On the roof of a tractor cab, an open rack has two side rails, 30 mm square, with their centre lines 844 mm apart. They need cross rails between them, 240 a year, which keep the rack square and let equipment be clamped anywhere along their length. At each end one M8 × 45 screw comes through the side rail and a 2 mm washer, on the rail's centre. Nothing heavy is carried, but a fitter may lean on the middle with 300 N. The rack stands in the rain.

Clamping anywhere means a slot along the whole length, and extruded profile has that already. I saw 30 × 30 mm aluminium profile with 8 mm slots to 844 − 30 = 814 mm, so the ends butt against the side rails and all faces lie flush.

The profile's core hole is 6.8 mm, the tapping size for M8. Each end therefore needs only a thread, 20 mm deep. The screw uses 13 mm of it after passing rail and washer.

With 300 N in the middle, the moment is 300 × 814 / 4 = 61 N m. On a section modulus of about 2600 mm³ that is 23 MPa, and the rail sags little more than 1 mm. Steel tube would be stiffer, but would need slots or brackets for every item. Powder coating finishes it for the roof.

CAD program (CadQuery, mm):

```python
"""Rack cross rail."""

import cadquery as cq

PROFILE, PROFILE_BORE = 30, 6.8
RACK_X = 422


def profile_corners():
    """30 x 30 aluminium profile with four 8 mm slots."""
    h = PROFILE / 2
    one = [(h, -h + 1.5), (h, -4), (h - 2.5, -4), (h - 2.5, -8), (h - 5, -8), (6.2, -4), (6.2, 4), (h - 5, 8), (h - 2.5, 8), (h - 2.5, 4), (h, 4), (h, h - 1.5)]
    return (
        one
        + [(-y, x) for x, y in one]
        + [(-x, -y) for x, y in one]
        + [(y, -x) for x, y in one]
    )


def cross_rail(length):
    return (
        cq.Workplane("XY")
        .polyline(profile_corners())
        .close()
        .circle(PROFILE_BORE / 2)
        .extrude(length)
        .faces(">Z")
        .workplane(origin=(0, 0, 0))
        .hole(8, 20)
        .faces("<Z")
        .workplane(origin=(0, 0, 0))
        .hole(8, 20)
    )


result = cross_rail(2 * RACK_X - PROFILE)
```
